Design the liner for the cable hole in a desk top, 5,000 a year, pushed in from above by the buyer without tools. Datum: the centre of the hole, at the board's upper face.

The hole is a round-ended slot, 115 x 60 mm, through 25 mm board that may come up to 26 mm thick. Under the board, the face of a panel passes 52 mm from the centre, at 45 degrees to the hole's long axis.

A lid of 110 x 55 mm, 9 mm deep, drops in and must end flush with the liner's rim. It has four beads, 5 mm wide and 0.6 mm proud, at x = ±25 on both long sides, with their crests 1.5 mm above its lower edge. Pulling it out may take 35 N, and the liner must stay in place. Plugs 35 mm across pass through.

ABS is stiff enough for a neat rim and still lets a snap arm bend. The flange measures 121 x 66 mm, covers the hole's edge by 3 mm and stands 3 mm high with a bevel.

Two arms, 10 mm wide and 22 mm long, are cut free in the long sides. Each has a square 0.7 mm shoulder 26.5 mm below the flange, so it also clears the thickest board. A shallow ramp above it touches the hole's edge at 25 mm and limits the play. A pull of 35 N on both shoulders is 2.5 MPa. The price is that the liner can rise up to 1.5 mm before the shoulders stop it.

Six ribs, 0.04 mm proud of the hole, centre the body. Inside, a ledge stops the lid flush, and four windows take its beads. The passage stays 53 mm wide.

CAD program (FreeCAD, mm):

```python
"""Oval sleeve."""

import math

import FreeCAD as App
import Part
from FreeCAD import Vector

BOARD_T = 25
OVAL = dict(l=110, w=55, flange=5.5, bevel=60, pitch=21)
FLANGE_H, FLANGE_RIM = 3, 1
SLIT_W = 1.5
SLEEVE_L, SLEEVE_WALL, SLEEVE_ROOM, LEDGE = BOARD_T + 5, 2, 2.5, 0.6
ARM_W, ARM_L, ARM_SLIT, ARM_BARB = 10, 22, 2, 0.7  # two arms snap behind the board
ARM_PLAY, ARM_RAMP = 1.5, 0.5  # the barb clears the thickest board; a ramp before it meets the hole's edge and takes up the play
LID_H = 9
LID_PLAY = 0.2
TAB_W = 5
BEAD_LEAD = 1.5
BEAD_BACK = 0.8
GRIP, GRIP_R, GRIP_L = 0.04, 1, 6  # centring ribs
DRAFT = 0.6


def grommet_outline(kind, grow):
    """The lid's outline, grown all round."""
    return kind["l"] + 2 * grow, kind["w"] + 2 * grow


def narrowing(height, angle):
    """How far a wall leans in over a height."""
    return height * math.tan(math.radians(angle))


def oval_solid(kind, section):
    """Solid with an oval outline, from its half section as (distance from the middle line, z)."""
    x = (kind["l"] - kind["w"]) / 2
    face = Part.Face(Part.makePolygon([Vector(x, -r, z) for r, z in section + section[:1]]))
    end = face.revolve(Vector(x, 0, 0), Vector(0, 0, 1), 180)
    flank = face.extrude(Vector(-2 * x, 0, 0))
    others = [part.rotated(Vector(0, 0, 0), Vector(0, 0, 1), 180) for part in (end, flank)]
    return end.multiFuse([flank] + others).removeSplitter()


def rib_places(kind):
    """Centres of the ribs on a sleeve's ends and sides."""
    x, y = (kind[size] / 2 + SLEEVE_ROOM + GRIP - GRIP_R for size in "lw")
    return [(side * x, 0) for side in (-1, 1)] + [(a * (kind["pitch"] - 5), b * y) for a in (-1, 1) for b in (-1, 1)]


def tab_xs(kind):
    """Places along x of the lid's beaded tabs, the same on both long sides."""
    return [side * (kind["pitch"] + SLIT_W + TAB_W / 2) for side in (-1, 1)]


def sleeve_bore(kind):
    """Stepped: the lid stands on the ledge."""
    lid_room = grommet_outline(kind, LID_PLAY)[1] / 2
    passage = grommet_outline(kind, -LEDGE)[1] / 2
    step = FLANGE_H - LID_H
    return oval_solid(kind, [
        (0, FLANGE_H),
        (lid_room, FLANGE_H),
        (lid_room - narrowing(LID_H, DRAFT), step),
        (passage, step),
        (passage - narrowing(SLEEVE_L + step, DRAFT), -SLEEVE_L),
        (0, -SLEEVE_L),
    ])


kind = OVAL

side, catch = kind["w"] / 2, -BOARD_T - ARM_PLAY
heel, ramp_top = side + SLEEVE_ROOM + ARM_RAMP, SLEEVE_ROOM * ARM_PLAY / ARM_RAMP - BOARD_T
crest = heel + ARM_BARB

# flange and sleeve, with a fillet in the corner between them
flange = grommet_outline(kind, kind["flange"])
sleeve = grommet_outline(kind, SLEEVE_WALL)
corner = (sleeve[0] / 2 + 1, sleeve[1] / 2 + 1)
ring = oval_solid(kind, [
    (0, FLANGE_H),
    (flange[1] / 2 - narrowing(FLANGE_H - FLANGE_RIM, kind["bevel"]), FLANGE_H),
    (flange[1] / 2, FLANGE_RIM),
    (flange[1] / 2, 0),
    (sleeve[1] / 2, 0),
    (sleeve[1] / 2 - narrowing(SLEEVE_L, DRAFT), -SLEEVE_L),
    (0, -SLEEVE_L),
])
corner_box = App.BoundBox(-corner[0], -corner[1], -0.1, corner[0], corner[1], 0.1)
corner_edges = [edge for edge in ring.Edges if corner_box.isInside(edge.BoundBox)]
ring = ring.makeFillet(SLEEVE_ROOM - SLEEVE_WALL - 0.1, corner_edges)

# centring ribs, pointed below
rib = Part.makeCylinder(GRIP_R, GRIP_L, Vector(0, 0, -GRIP_L)).fuse(
    Part.makeCone(GRIP_R / 3, GRIP_R, 2 * GRIP_L, Vector(0, 0, -3 * GRIP_L))
).removeSplitter()
ribs = [rib.translated(Vector(x, y, 0)) for x, y in rib_places(kind)]

# snap arms
arm_points = [(side, ramp_top), (side, -SLEEVE_L), (side + SLEEVE_WALL, -SLEEVE_L), (crest, catch - 0.5), (crest, catch),
              (heel, catch)]
arm = Part.Face(
    Part.makePolygon([Vector(-ARM_W / 2, y, z) for y, z in arm_points + arm_points[:1]])
).extrude(Vector(ARM_W, 0, 0))
arms = [arm, arm.rotated(Vector(0, 0, 0), Vector(0, 0, 1), 180)]
slits = [
    Part.makeBox(ARM_SLIT, 2 * crest, ARM_L, Vector(x * (ARM_W + ARM_SLIT) / 2 - ARM_SLIT / 2, -crest, -SLEEVE_L))
    for x in (-1, 1)
]

# windows for the lid's tabs
windows = [
    Part.makeBox(TAB_W + 1, 2 * crest, BEAD_LEAD + 0.75 * BEAD_BACK,
                 Vector(x - (TAB_W + 1) / 2, -crest, FLANGE_H - LID_H))
    for x in tab_xs(kind)
]

result = ring.multiFuse(ribs + arms).removeSplitter()
for tool in slits + windows + [sleeve_bore(kind)]:
    result = result.cut(tool)
result = result.removeSplitter()
Part.show(result)
```
